This shaft carries a gear and a swinging arm inside a toy's gear case. Distances are along the shaft from the case's middle, in mm.

- Ends: ABS seats of 1.08 bore, from 5.5 to 6.55 on both sides. The shaft turns in them with the arm, through 144 degrees.
- Gear: bore 1.08, from -3.55 to 1.8. It turns freely at 450 rpm. Its end at -3.55 has a root radius of 0.9.
- Arm: acetal, bore 0.98, from 4.3 to 5.3. It must stay square and turn with the shaft.
- A coil spring between gear and arm pushes the gear toward the negative end with 0.3 N. The shaft has to take that push, so that friction drags the arm round.
- Another gear's rim passes 0.94 from the axis, as far out as -3.6.

Gear forces reach about 2 N at motor stall. We build 200,000 toys a year.

Stiffness decides the material. With 2 N in the middle of a 12 mm span, a 1 mm acetal rod would sag about 0.5 mm, more than these fine teeth allow. Steel sags under 0.01 mm. So the pin is cold-heading steel wire, 1.0 mm across and 12.9 mm long, with 0.2 mm of end float between its seats.

A collar takes the spring's push. It is 0.5 mm thick, with its face at -3.55, and upset from the wire between two dies, so no ring has to be fitted. At 1.6 mm across it stays inside the gear's root and clears the passing rim by 0.14 mm.

The gear and spring go on from the other side, followed by the arm. A smooth pin would hold the arm by 0.02 mm of squeeze alone, which acetal loses as it creeps. So a knurl under the arm bites into its 0.98 mm bore and makes pin and arm turn as one. It runs from 4.4 to 5.2 and has 16 rolled ridges. At 1.04 mm across they bite 0.03 mm deep, and still let the gear's 1.08 mm bore slide over them. Both ends have 0.2 mm chamfers, which help the parts on.

The part in build123d (millimetres):

```python
"""Arm pin. Knurled in the swing arm, which it keeps square; it turns in its seats, and the second gear turns on it, against the collar."""

import math
from build123d import *

PLAY = 0.2  # of moulded running fits
GEAR_PIN_D = 1
GEAR_PIN_LENGTH = 13
SUN_Y = (-3.55, 1.8)
ARM_COLLAR = (1.6, 0.5)
SHAFT_POINT = 0.2
KNURL_Y, KNURL_D, KNURL_RIDGES = (4.4, 5.2), (0.96, 1.04), 16  # under the arm; across the grooves and across the ridges


def tan(degrees):
    return math.tan(math.radians(degrees))


def about(middle, size):
    return middle - size / 2, middle + size / 2


def post(at, d, z, draft=0, lead=0, mode=Mode.ADD):
    """A round boss or hole along z, d across at z[0], narrowing by the draft toward z[1], where it may have a lead-in."""
    add(round_bar(d, abs(z[1] - z[0]), draft, lead, Plane((at[0], at[1], z[0]), x_dir=(1, 0, 0), z_dir=(0, 0, z[1] - z[0]))), mode=mode)


def round_bar(d, length, draft, lead, plane):
    r0, r1 = d / 2, d / 2 - length * tan(draft)
    tip = [(r1, length - lead), (r1 - lead, length)] if lead else [(r1, length)]
    section = Face(Wire.make_polygon([plane.from_local_coords((r, 0, z)) for r, z in [(0, 0), (r0, 0), *tip, (0, length)]]))
    return Solid.revolve(section, 360, Axis(plane.origin, plane.z_dir))


def pointed_shaft(d, span):
    with BuildPart() as shaft:
        post((0, 0), d, span)
        chamfer(shaft.edges().filter_by(GeomType.CIRCLE), SHAFT_POINT)
    return shaft.part


with BuildPart() as pin:
    add(pointed_shaft(GEAR_PIN_D, about(0, GEAR_PIN_LENGTH - PLAY / 2)))
    post((0, 0), ARM_COLLAR[0], (SUN_Y[0] - ARM_COLLAR[1], SUN_Y[0]))
    # The knurl takes the place of the smooth shaft under the arm
    post((0, 0), KNURL_D[1], KNURL_Y, mode=Mode.SUBTRACT)
    with BuildSketch(Plane.XY.offset(KNURL_Y[0])):
        turns = [(KNURL_D[k % 2] / 2, math.pi * k / KNURL_RIDGES) for k in range(2 * KNURL_RIDGES)]
        Polygon(*[(r * math.cos(t), r * math.sin(t)) for r, t in turns], align=None)
    extrude(amount=KNURL_Y[1] - KNURL_Y[0])

result = pin.part
```
